The last piece of our robot arm joins the wrist to the customer's tool. Its wrist face is z = 0, and the tool face must be at 54.5.

- Wrist: a 58 mm spigot enters 10 mm and seats on its end. Ten radial M3 screws sit 5.2 mm from the face; a 4 mm key pin at 0° clocks it. The wrist is 74 mm across, and a 9 x 1.5 mm rubber band covers the screws.
- Tool: ISO 9409-1-50-4-M6, on 63 mm, 10 mm high, its dowel at 0°. A lamp ring, 71 mm outside and 4 high, surrounds it.
- Inside: a potted board, 51.8 mm across and 9 deep with its plug, on two M3 screws 36 mm apart at ±90°, plus a cable loop about 35 mm across.
- Outside: a camera with a saddle bored to 71 mm, on four M3 screws at ±58°, z 17 and 36, its cable entering at 0°, z 21. A button and a socket, both M9, sit at 135° and 105°, z 21.

The tool carries 6.4 kg, 230 mm out. Cleanroom; 150 a year.

Nearly every interface here is round and on one axis, so I turn the piece from aluminium bar, then drill, tap and anodise it. It is a cup: the open end takes the wrist, and the closed end is the tool flange.

The hollow is 52 mm wide and 38 deep. It holds the board against its floor, with the cable loop below. Being 6 mm narrower than the spigot's seat, it leaves a 3 mm ledge for the spigot to rest on. The walls beside it are 9.5 mm, enough for the camera's M3 threads without breaking through.

The end is 11.5 mm thick behind the tool's pilot. The M6 holes are 13 mm deep and stop 3.5 mm above the hollow, so no dirt gets through. The load makes 6.4 × 9.81 × 0.23 = 14.4 N m, at most 14.4 / 0.05 = 290 N on a screw.

Three 9 mm side holes serve the button, the socket and the camera's cable. A 2.2 mm hole leads the lamp's wires in. The heads of the button and the socket, 12 and 11 mm wide, are flat, but the wall is round: straight on it, they would leave up to 0.5 mm open under their rims, where dirt gathers. So these two holes each have a 13 mm spot face. The wall falls away by 0.6 mm across that width, so I cut 0.7 mm deep to get a whole flat; 8.8 mm of wall stays behind it.

The model, in CadQuery:

```python
"""End module. From the last joint's spigot at z = 0 to the tool flange."""

import math
import cadquery as cq

LEAD = 0.5  # lead-in chamfer
PITCH = {3: 0.5, 6: 1}
CLEAR = {3: 3.4}
SINK = 2.24  # countersunk head, times the thread
JOINT_GAP = 0.5
BAND_T = 1.5


class Port:
    """A socket for a keyed spigot, with radial screws under a rubber band."""
    d = 71
    seat = 58
    depth = 10
    band = 9
    screw = 3
    screws = 10
    screw_z = 5.2  # from the face


class Wrist:
    port_z = 53
    lip = 2  # the bearing carrier's flange
    ring_t = 3
    stand = lip + ring_t + JOINT_GAP  # from the mouth to the next port's face


KEY_PIN = 4
KEY_PIN_L = 8
KEY_PIN_IN = 2.5
FLANGE_REACH = 113
END_L = FLANGE_REACH - Wrist.port_z - Wrist.stand
TOOL_D, TOOL_PCD, TOOL_PILOT, TOOL_DOWEL, TOOL_H = 63, 50, 31.5, 6, 10  # ISO 9409-1-50-4-M6
END_ROOM = 52
END_ROOM_L = 38
END_KIT_Z = 21
END_BUTTON_D = 9
END_BUTTON_ANGLE = 135
END_PLUG_ANGLE = 105
END_SPOT_D, END_SPOT_DEPTH = 13, 0.7  # flat seats in the round wall for the button's and the socket's heads
TOOL_BOARD_T, TOOL_BOARD_PCD, LIGHT_LEAD_AT, LIGHT_LEAD_HOLE = 6, 36, (33, 2.4), 2.2
SADDLE_SCREW_ANGLE = 58
SADDLE_SCREW_Z = (17, 36)
BOTH = (-1, 1)


def half_section(*corners):
    """The section of a turned piece from (diameter, z) corners."""
    return cq.Workplane("XZ").polyline([(d / 2, z) for d, z in corners]).close()


def radial(d, z, angle, hole_d, depth):
    """A drill that goes in towards the axis from the diameter d."""
    drill = cq.Workplane("YZ", origin=(d / 2, 0, z)).circle(hole_d / 2).extrude(-depth)
    return drill.rotate((0, 0, 0), (0, 0, 1), angle)


def tapped(m, grip):
    """Depth of a hole for a screw that goes in by grip, with room for the tap."""
    return math.ceil(2 * (grip + 3.2 * PITCH[m])) / 2


def sunk(port):
    """A port's clearance hole for a countersunk screw whose head lies below the band."""
    r = CLEAR[port.screw] / 2
    head = SINK * port.screw / 2 + BAND_T + 0.2
    top, z = port.d / 2, port.screw_z
    end = top - (port.d - port.seat) / 2 - BAND_T
    return (
        cq.Workplane("XZ")
        .polyline([(top, z), (top, z + head), (top - head + r, z + r), (end, z + r), (end, z)])
        .close()
        .revolve(360, (0, z), (1, z))
    )


port = Port

# the turned body, with the port's seat and the step for the band
module = half_section(
    (port.seat + 2 * LEAD, 0), (port.d - 2 * BAND_T, 0), (port.d - 2 * BAND_T, port.band), (port.d, port.band),
    (port.d, END_L - TOOL_H), (TOOL_D, END_L - TOOL_H), (TOOL_D, END_L - LEAD), (TOOL_D - 2 * LEAD, END_L),
    (TOOL_PILOT + 2 * LEAD, END_L), (TOOL_PILOT, END_L - LEAD), (TOOL_PILOT, END_L - 5), (0, END_L - 5),
    (0, END_ROOM_L), (END_ROOM, END_ROOM_L), (END_ROOM, port.depth), (port.seat, port.depth), (port.seat, LEAD),
).revolve(360, (0, 0), (0, 1))

# the port's countersunk holes and key pin
screw_hole = sunk(port)
for k in range(port.screws):
    module = module.cut(screw_hole.rotate((0, 0, 0), (0, 0, 1), (k + 0.5) * 360 / port.screws))
module = module.cut(radial(port.d - 2 * BAND_T, port.band - KEY_PIN_IN, 0, KEY_PIN, KEY_PIN_L))

# the tool flange's screws and dowel
flange = cq.Workplane("XY", origin=(0, 0, END_L))
module = module.cut(flange.polarArray(TOOL_PCD / 2, 45, 360, 4).circle(6 / 2).extrude(-tapped(6, 9.5)))
module = module.cut(flange.center(TOOL_PCD / 2, 0).circle(TOOL_DOWEL / 2).extrude(-8))

# saddle screws
for z in SADDLE_SCREW_Z:
    for side in BOTH:
        module = module.cut(radial(port.d, z, side * SADDLE_SCREW_ANGLE, 3, tapped(3, 5)))

# tool board screws
module = module.cut(
    cq.Workplane("XY", origin=(0, 0, END_ROOM_L))
    .pushPoints([(0, side * TOOL_BOARD_PCD / 2) for side in BOTH])
    .circle(3 / 2)
    .extrude(tapped(3, 12 - TOOL_BOARD_T))
)

# the hand-guiding button and the gripper's socket
for angle in (END_BUTTON_ANGLE, END_PLUG_ANGLE):
    module = module.cut(radial(port.d, END_KIT_Z, angle, END_SPOT_D, END_SPOT_DEPTH))
for angle in (END_BUTTON_ANGLE, END_PLUG_ANGLE, 0):
    module = module.cut(radial(port.d, END_KIT_Z, angle, END_BUTTON_D, 12))

# the flange light's lead drops into the camera's cable hole
module = module.cut(
    cq.Workplane("XY", origin=(*LIGHT_LEAD_AT, END_L - TOOL_H))
    .circle(LIGHT_LEAD_HOLE / 2)
    .extrude(-(END_L - TOOL_H - END_KIT_Z))
)

result = module
```
